This is the frame inside an artificial hand's palm; 150 a year. Datum: wrist face centre; x to fingers, y to back, z to thumb.

- Four finger housings, 14 mm wide, reaching 24 mm behind the knuckle, bases at y = -6.5. Knuckles at x/z/splay 67/27.5/6°, 71/9.2/2°, 67/-9.2/-2.5°, 63/-27.5/-7°. M2.5 threads 14 and 21 mm behind each.
- Wrist: M3 screws at y ±4.5, z ±8.5; 14.95 mm pilot; M10 x 0.75 connector on axis.
- Thumb carrier: x 6.3 to 15, radius 9.5, on a 4 mm shaft along x at y -5.5, z 13.5. Stop pin, 3 mm, 6.2 above it. A sprung 5 mm plunger with a 2 mm key pin presses on the carrier along z at x 10.65.
- Circuit board at y = -10.3, M2 screws at x/z 27.5/0.6, 52.6/0, 42.2/16.4, 42.2/-15.6. Leads pass through.
- Covers: M2 screws along y at x 3.2, y ±14, z 0, and from the palm side at x/z 54/17.6 and 51/-17.2. Lead clip: M2 screw from the back at x/z 20/2.4.

Loads: 100 N up, 71 mm beyond a knuckle; 4 Nm on the thumb's stop.

One stiff piece has to place four knuckles, the thumb and the wrist, so I mill it from 7075-T6: light, and strong enough for small threads.

The body is a plate 8 mm thick. Each finger housing sits in a pocket 5 mm deep, cut at its splay angle. The 3 mm left below takes countersunk M2.5 heads from the palm side.

A cross wall 5.5 mm thick forms the wrist face. With a lug at x = 15.8 to 21.5 it holds the thumb's shaft at both ends, since a shaft held at one end would bend. The stop pin is pressed into the same wall; 4 Nm puts 645 N on it.

The plunger's bore runs inside the plate, with a set screw behind the spring. Two windows let leads through and take out weight. Pads 0.8 mm high carry the circuit board clear of the metal.

One board hole, at x/z 42.2/-15.6, breaks into the corner of the ring finger's pocket 3.8 mm above its pad. An M2 x 5 screw through the 1 mm board goes 4 mm in, so it would stand 0.2 mm into the pocket and press on the housing's corner. I therefore fix the board with M2 x 4 screws, which hold over 3 mm; the one in that hole ends 0.8 mm short of the pocket. All four are the same length, so that they can't be mixed up.

The part in FreeCAD (millimetres):

```python
"""Chassis."""

import math
import FreeCAD as App
import Part
from FreeCAD import Vector

PRESS = 0.02
LEAD_IN = 0.3
BLOCK_W = 14
BLOCK_BASE = -1.5
FOOT_SCREWS = (-14, -21)
KNUCKLE_Y = -5
FINGERS = {  # x, z, splay
    "index": (67, 27.5, 6),
    "middle": (71, 9.2, 2),
    "ring": (67, -9.2, -2.5),
    "little": (63, -27.5, -7),
}
SWING_Y = -5.5
SWING_Z = 13.5
CARRIER_X = (6.3, 15)
CARRIER_R = 9.5
SWING_SHAFT_D = 4
STOP_PIN_D = 3
STOP_R = 6.2
NOTCH_R = 0.9
NOTCH_AT = 10
PLUNGER_BORE = 5
PLUNGER_L = 5
NOSE_R = 1
TONGUE_L = 1
DETENT_SCREW = (6, 5)
DETENT_OVERRUN = 2
KEY_D = 2
KEY_AT = (2.6, -3.7)
THUMB_SPRING_FITTED = 11  # 51 N: the swing holds 0.55 Nm, 0.9 with friction
HEEL_SCREW_X = 3.2
PALM_SCREWS = ((54, 17.6), (51, -17.2))
CHASSIS_Y, PLATFORM_L, PLATFORM_R, PLATFORM_HALF = (-9.5, -1.5), 5.5, 18.8, 14
SEAT_Y, SEAT_END, CHASSIS_EDGE = KNUCKLE_Y + BLOCK_BASE, -25.8, -9.3
LUG_X, CARRIER_BAY_Z = (15.8, 20.5), 3.5
WINDOWS = (((15.5, -2.2, 3.2), (15.5, -14, 3.2), (26, -22.2, 3.2), (39, -22.2, 1.6), (39, -2.2, 1.6)),
           ((21.5, 3.4, 3.2), (39, 3.4, 1.6), (39, 22.4, 1.6), (32, 22.4, 3.2), (21.5, 14.5, 3.2)))
DETENT_X = sum(CARRIER_X) / 2
WRIST_SCREWS, WRIST_SCREW_DEPTH = [(y, z) for y in (-4.5, 4.5) for z in (-8.5, 8.5)], 5.5
CHASSIS_THREADS = (4.6, 5.2)  # depths of the M2 for the board and for the shells
PILOT_D = 15
PILOT_SEAT = 1.2
COAX_THREAD = 10
COAX_CORE = 9.2
COAX_TAPPED = 5.9
COAX_DRILLED = 6.2
BOARD_Y = -10.3
BOARD_PAD_D = 4.5
BOARD_SCREWS = ((27.5, 0.6), (52.6, 0), (42.2, 16.4), (42.2, -15.6))  # M2 x 4, no longer: the last hole opens into the ring finger's pocket
CLIP_X = 20
CLIP_SCREW_Z = 2.4

cuts = []  # everything that is taken out of the chassis


def rounded(points, radii):
    """A closed wire through the points, each corner rounded by its radius."""
    corners = []
    for k, (here, r) in enumerate(zip(points, radii)):
        back, on = ((points[(k + step) % len(points)] - here).normalize() for step in (-1, 1))
        half, inward = math.acos(back.dot(on)) / 2, (back + on).normalize()
        corners.append((here + back * (r / math.tan(half)), here + inward * (r / math.sin(half) - r), here + on * (r / math.tan(half)), r))
    edges = []
    for (start, middle, end, r), after in zip(corners, corners[1:] + corners[:1]):
        if r:
            edges.append(Part.Arc(start, middle, end).toShape())
        edges.append(Part.LineSegment(end, after[0]).toShape())
    return Part.Wire(edges)


def outline(*corners):
    """A face through corners (x, z) or (x, z, radius)."""
    return Part.Face(rounded([Vector(c[0], 0, c[1]) for c in corners], [c[2] if len(c) > 2 else 0 for c in corners]))


def prism(face, start, end):
    """Extrudes the face along y, from start to end."""
    return face.translated(Vector(0, start, 0)).extrude(Vector(0, end - start, 0))


def pin(at, along, d, length):
    """A round boss that starts at a point."""
    return Part.makeCylinder(d / 2, length, Vector(at), Vector(along))


def hole(at, along, d, depth):
    cuts.append(pin(at, along, d, depth))


def countersink(at, along, d, depth=None):
    """A 90 degree cone, d across at its mouth."""
    depth = depth or d / 2 - 0.2
    cuts.append(Part.makeCone(d / 2, d / 2 - depth, depth, Vector(at), Vector(along)))


def lead_in(at, along, d):
    countersink(at, along, d + 2 * LEAD_IN, LEAD_IN + 0.1)


def tapped(at, along, d, pitch, depth):
    """A blind thread, and the core hole and drill point below it."""
    core, drilled = d - pitch, depth + 2 * pitch
    hole(at, along, d, depth)
    hole(at, along, core, drilled)
    point = Vector(at) + Vector(along) * drilled
    cuts.append(Part.makeCone(core / 2, 0, core / 2 / math.tan(math.radians(70)), point, Vector(along)))


def knuckle(name):
    """A finger's block in the hand's frame."""
    x, z, splay = FINGERS[name]
    return App.Placement(Vector(x, KNUCKLE_Y, z), App.Rotation(Vector(0, 1, 0), -splay))


def beside(name, x, z, radius=0):
    """A corner of the hand's plan, given from a finger's knuckle."""
    at = knuckle(name).multVec(Vector(x, 0, z))
    return at.x, at.z, radius


NOTCH_EDGE = (CARRIER_R**2 + NOTCH_AT**2 - NOTCH_R**2) / (2 * NOTCH_AT)
PLUNGER_Z = SWING_Z - NOTCH_EDGE - math.sqrt(NOSE_R**2 - CARRIER_R**2 + NOTCH_EDGE**2)  # the axis of its round nose
KEY_MOUTH = (DETENT_X + KEY_AT[0], CHASSIS_Y[0], PLUNGER_Z + KEY_AT[1])
THUMB_SPRING_Z = PLUNGER_Z - TONGUE_L - PLUNGER_L - THUMB_SPRING_FITTED


def chassis_plan():
    edge, half = CHASSIS_EDGE, BLOCK_W / 2
    return outline((1, -10), (PLATFORM_L, -10), (PLATFORM_L, -PLATFORM_R), (14, -PLATFORM_R, 5), (28, -27, 5), beside("little", -25, 2.2 - half),
                   beside("little", edge, 0.5 - half, 1), beside("little", edge, 10.6, 1.6), beside("ring", edge, -7, 1), beside("ring", edge, 10.6, 1.6),
                   beside("middle", edge, -7, 1), beside("middle", edge, 7, 1), beside("index", edge, -10.6, 1.6), beside("index", edge, half - 0.5, 1),
                   beside("index", -25, half - 2.2), (32, 24.4, 5), (LUG_X[1] + 1, 18.6, 3), (LUG_X[0], 18.6, 1), (LUG_X[0], CARRIER_BAY_Z, 1.6),
                   (PLATFORM_L, CARRIER_BAY_Z, 1.6), (PLATFORM_L, 10), (1, 10))


low, top = CHASSIS_Y
flat = math.sqrt(PLATFORM_R**2 - PLATFORM_HALF**2)  # half the height of the platform's flat sides
a, b = Vector(0, -PLATFORM_HALF, flat), Vector(0, PLATFORM_HALF, flat)
c, d = Vector(0, PLATFORM_HALF, -flat), Vector(0, -PLATFORM_HALF, -flat)
platform = Part.Face(Part.Wire([
    Part.Arc(a, Vector(0, 0, PLATFORM_R), b).toShape(),
    Part.LineSegment(b, c).toShape(),
    Part.Arc(c, Vector(0, 0, -PLATFORM_R), d).toShape(),
    Part.LineSegment(d, a).toShape(),
])).extrude(Vector(PLATFORM_L, 0, 0))

chassis = prism(chassis_plan(), low, top).fuse(platform)
for x, z in BOARD_SCREWS:
    chassis = chassis.fuse(pin((x, BOARD_Y, z), (0, 1, 0), BOARD_PAD_D, low - BOARD_Y))
chassis = chassis.removeSplitter()

for window in WINDOWS:
    cuts.append(prism(outline(*window), low, top))
for name in FINGERS:
    half = BLOCK_W / 2 + 0.1
    little, thumb = (-15 if name == "little" else -half), (15 if name == "index" else half)
    seat = outline(beside(name, SEAT_END, little, 1.6), beside(name, 0, little), beside(name, 0, thumb), beside(name, SEAT_END, thumb, 1.6))
    cuts.append(prism(seat, SEAT_Y, top))
    for x in FOOT_SCREWS:
        at_x, at_z, _ = beside(name, x, 0)
        hole((at_x, low, at_z), (0, 1, 0), 2.7, top - low)
        countersink((at_x, low, at_z), (0, 1, 0), 5.6)
for x, z in BOARD_SCREWS:
    tapped((x, BOARD_Y, z), (0, 1, 0), 2, 0.4, CHASSIS_THREADS[0])
for x, z in PALM_SCREWS:
    tapped((x, low, z), (0, 1, 0), 2, 0.4, CHASSIS_THREADS[1])
for side in (1, -1):
    tapped((HEEL_SCREW_X, side * PLATFORM_HALF, 0), (0, -side, 0), 2, 0.4, CHASSIS_THREADS[1])
for y, z in WRIST_SCREWS:
    tapped((0, y, z), (1, 0, 0), 3, 0.5, WRIST_SCREW_DEPTH)
hole((0, 0, 0), (1, 0, 0), PILOT_D, PILOT_SEAT)
hole((PILOT_SEAT, 0, 0), (1, 0, 0), COAX_THREAD, COAX_TAPPED)
hole((PILOT_SEAT, 0, 0), (1, 0, 0), COAX_CORE, COAX_DRILLED)
hole((0, SWING_Y, SWING_Z), (1, 0, 0), SWING_SHAFT_D - PRESS, LUG_X[1] + 3)
hole((0, SWING_Y + STOP_R, SWING_Z), (1, 0, 0), STOP_PIN_D - PRESS, PLATFORM_L)
for y, z, d in ((0, 0, PILOT_D), (SWING_Y, SWING_Z, SWING_SHAFT_D), (SWING_Y + STOP_R, SWING_Z, STOP_PIN_D)):
    lead_in((0, y, z), (1, 0, 0), d)
hole((DETENT_X, SWING_Y, CARRIER_BAY_Z), (0, 0, -1), PLUNGER_BORE, 30)
hole((DETENT_X, SWING_Y, THUMB_SPRING_Z + DETENT_OVERRUN), (0, 0, -1), DETENT_SCREW[0], 20)
hole(KEY_MOUTH, (0, 1, 0), KEY_D - PRESS, top - low)
lead_in(KEY_MOUTH, (0, 1, 0), KEY_D)
tapped((CLIP_X, top, CLIP_SCREW_Z), (0, -1, 0), 2, 0.4, CHASSIS_THREADS[0])

for tool in cuts:
    chassis = chassis.cut(tool)

result = chassis.removeSplitter()
Part.show(result)
```
